Job: pass 0.09 N m at stall from a brass wheel to a hardened steel one inside a servo.

Take z = 0 at the top face of the lower bearing bush. That bush reaches down to z −2.1. The upper one runs from z 5.8 to 7.9, and both have 2 mm bores, with 0.15 mm chamfers at the mouths that face each other. The gear needs 0.2 mm of end play between those two faces.

The brass wheel rests on the lower bush. It has a 3 mm bore from z 0 to 3.2 and must turn with this part. The driven wheel has 44 teeth of module 0.3, shifted −0.35 module, 1.7 mm wide from z 3.55, at 8.4 mm centre distance. Backlash is 0.07 module on this gear.

Running is greased, at about 1,190 rpm. The shop grinds no bore below 3 mm. 20,000 a year.

Twelve teeth of module 0.3, shifted +0.35, leave a root of only 3.06 mm. A ground bore of 3 mm would leave 0.03 mm of wall, so the pinion is solid and cut on its own arbor, 9.6 mm long.

The tooth force is 0.09 / 0.0018 = 50 N. On a 1.7 mm face that puts about 300 MPa at the root, so it is 42CrMo4: turned and hobbed soft, hardened, then ground on both journals and the spigot.

The journals are 1.985 mm, 0.015 under the bushes, with 0.2 mm fillets where they would otherwise crack. The teeth are 2.4 mm wide and cover the driven wheel throughout the end play; their upper end is the thrust face.

The spigot is 3.03 mm for a 0.03 mm press into brass. At 3.15 mm it is 0.05 shorter than the wheel's bore, so brass rather than steel runs on the lower bush.

The part in build123d (millimetres):

```python
"""Pinion 2, drawn upside down: z = 0 here is the arbor's upper end, at z 7.7 above the lower bush's top face, and +z runs down towards that bush."""

import math
from collections import namedtuple
from build123d import *

UPPER_SEAM = 23.6
PLAY = 0.05
Gear = namedtuple("Gear", "module teeth shift backlash angle", defaults=(20,))
SHIFT = 0.35
BACKLASH = 0.07
PINION_2 = Gear(0.3, 12, SHIFT, BACKLASH)
BUSH_BORE, JOURNAL_PLAY, END_PLAY = 2, 0.015, 0.2  # ground journals in bushes reamed 2 H7
JOURNAL_D, JOURNAL_R, JOURNAL_LEAD = BUSH_BORE - JOURNAL_PLAY, 0.2, 0.25
PRESS = 0.03
SPIGOT_LEAD = 0.15
SMALL_SEAT = 3
WHEEL_1_W = 1
WHEEL_1_LAND = 0.1
PINION_1_W = 1.9
PINION_2_W = 2.4
WHEEL_3_W = 1.7
PINION_3_W = 4.5
THRUST_LAND = 0.4
BELL_DEEP = 2.6
BELL_TOP = 5.8
BUSH_L = 2.1
DECK_Z = UPPER_SEAM - 1
TURRET_ROOF = 4
GEAR_1_Z = DECK_Z + BUSH_L
GEAR_1_H = WHEEL_1_LAND + WHEEL_1_W + PINION_1_W
GEAR_3_H = PINION_3_W + WHEEL_3_W + THRUST_LAND
TURRET_BUSH_Z = DECK_Z + TURRET_ROOF
GEAR_2_Z = TURRET_BUSH_Z + BUSH_L - BELL_DEEP
TOP_BUSH_Z = GEAR_1_Z + GEAR_1_H + GEAR_3_H + END_PLAY
ARBOR_TOP = TOP_BUSH_Z + BUSH_L - END_PLAY
Arbor = namedtuple("Arbor", "gear journal width spigot_d spigot_l length")  # from one end: a journal, the teeth, the wheel's spigot and the other journal
ARBOR_2 = Arbor(PINION_2, ARBOR_TOP - GEAR_2_Z - BELL_TOP - PINION_2_W, PINION_2_W, SMALL_SEAT + PRESS, BELL_TOP - BELL_DEEP - PLAY, ARBOR_TOP - TURRET_BUSH_Z - END_PLAY)
ON_BASE = (Align.CENTER, Align.CENTER, Align.MIN)


def level(z):
    return Plane.XY.offset(z)


def polar(r, degrees):
    return r * math.cos(math.radians(degrees)), r * math.sin(math.radians(degrees))


def tip_d(gear):
    return gear.module * (gear.teeth + 2 + 2 * gear.shift)


def root_d(gear):
    return gear.module * (gear.teeth - 2.5 + 2 * gear.shift)


def half_tooth(gear, r):
    """Half the angle that an involute tooth takes up at radius r, in degrees."""
    angle = math.radians(gear.angle)
    base = gear.module * gear.teeth / 2 * math.cos(angle)
    here = math.acos(min(base / r, 1))
    at_pitch = (math.pi / 2 + 2 * gear.shift * math.tan(angle) - gear.backlash) / gear.teeth
    return math.degrees(at_pitch + math.tan(angle) - angle - math.tan(here) + here)


def toothed(gear, tip=None, root=None):
    """The outline of a spur gear, with a tooth on +x."""
    tip, root = (tip or tip_d(gear)) / 2, (root or root_d(gear)) / 2
    foot = max(gear.module * gear.teeth / 2 * math.cos(math.radians(gear.angle)), root)
    flank = [(r, half_tooth(gear, r)) for r in (foot, (foot + tip) / 2, tip)]
    sunk, low, high = root - gear.module / 4, flank[0][1], flank[-1][1]
    with BuildSketch(mode=Mode.PRIVATE) as tooth:
        with BuildLine():
            for side in (-1, 1):
                ThreePointArc(*[polar(r, side * half) for r, half in flank])
            ThreePointArc(polar(tip, -high), (tip, 0), polar(tip, high))
            Polyline(polar(foot, -low), polar(sunk, -low), polar(sunk, low), polar(foot, low))
        make_face()
    with BuildSketch(mode=Mode.PRIVATE) as outline:
        Circle(root)
        with PolarLocations(0, gear.teeth):
            add(tooth.sketch)
    return outline.sketch


arbor = ARBOR_2

with BuildPart(mode=Mode.PRIVATE) as pinion:
    Cylinder(JOURNAL_D / 2, arbor.length, align=ON_BASE)
    chamfer(pinion.edges().filter_by(GeomType.CIRCLE), JOURNAL_LEAD)
    with BuildSketch(level(arbor.journal)):
        add(toothed(arbor.gear))
    extrude(amount=arbor.width)
    with BuildPart() as spigot:
        with Locations((0, 0, arbor.journal + arbor.width)):
            Cylinder(arbor.spigot_d / 2, arbor.spigot_l, align=ON_BASE)
        chamfer(spigot.edges().group_by(Axis.Z)[-1], SPIGOT_LEAD)
    fillet([e for e in pinion.edges().filter_by(GeomType.CIRCLE) if math.isclose(e.length, math.pi * JOURNAL_D) and 1 < e.center().Z < arbor.length - 1], JOURNAL_R)

result = pinion.part
```
